- Seals the foot of a motor's terminal box against the flat side of the motor's housing, to IP65 against coolant.
- Datum: the middle of the box.
- Box foot: 42 square with 3.5 corners, wall 2.5 thick. Four M3 screws on a 32 square pass through and pull it down.
- Two 3 mm pegs under the box stand opposite each other on a 31.5 circle and enter the housing.
- The housing's flat is a strip 40.8 wide between two grooves, so the box foot overhangs it by 0.6 on two sides.
- Inside the joint an earth lug reaches 16.5 from the middle, and must touch bare metal.
- The closed joint is 0.8 mm high. Surface up to about 110 C at the worst.
- 20,000 a year.

A flat joint under four screws suits a gasket cut from sheet. NBR resists coolant and oil, though 110 C is near the top of its range, so it will harden over the years.

The sheet is 1 mm thick and closes to 0.8, a squeeze of one fifth, which small M3 screws can give.

The outline follows the box foot. The opening is round, 35 mm across, for two reasons. It clears the earth lug by 1 mm. It also passes just outside the pegs, whose far sides lie 17.25 mm from the middle against the opening's 17.5, so they hold the gasket to 0.25 mm along the line through both. Across that line it can still slip by up to 2.8 mm, and it can turn. Two M3 guide pins, screwed into opposite corner holes of the housing, must therefore hold it while the box is put on; screws take their place once the other two are in. The band is 3.5 mm wide at its narrowest and covers the whole 2.5 mm wall. On the two sides where the foot overhangs the housing's flat, 1.9 mm of that wall has metal under it, and the seal rests on this width. The screw holes are 3.4 mm, with as much rubber inside them.

The model, in FreeCAD:

```python
"""Riser gasket."""

import FreeCAD as App
import Part
from FreeCAD import Vector

THREADS = {3: (0.5, 2.5, 3.4), 4: (0.7, 3.3, 4.5), 6: (1, 5, 6.6)}
GASKET_T = 1
SOCKET_BASE = 42
SOCKET_CORNER = 3.5
SOCKET_SCREWS = 32
GASKET_BORE = 35  # clears the earth lug, and passes just outside the pegs
SOCKET_HOLES = [(a * SOCKET_SCREWS / 2, b * SOCKET_SCREWS / 2) for a, b in ((1, 1), (-1, 1), (-1, -1), (1, -1))]


def socket_base(bore, thickness):
    """The square of the box foot, with a round opening and the screw holes."""
    base = Part.makeBox(SOCKET_BASE, SOCKET_BASE, thickness, Vector(-SOCKET_BASE / 2, -SOCKET_BASE / 2, 0))
    corners = [e for e in base.Edges if abs(e.CenterOfMass.z - thickness / 2) < 1e-6]
    base = base.makeFillet(SOCKET_CORNER, corners)
    holes = [Part.makeCylinder(bore / 2, thickness + 2, Vector(0, 0, -1))]
    for x, y in SOCKET_HOLES:
        holes.append(Part.makeCylinder(THREADS[3][2] / 2, thickness + 2, Vector(x, y, -1)))
    return base.cut(holes)


gasket = socket_base(GASKET_BORE, GASKET_T)

result = gasket
Part.show(result)
```
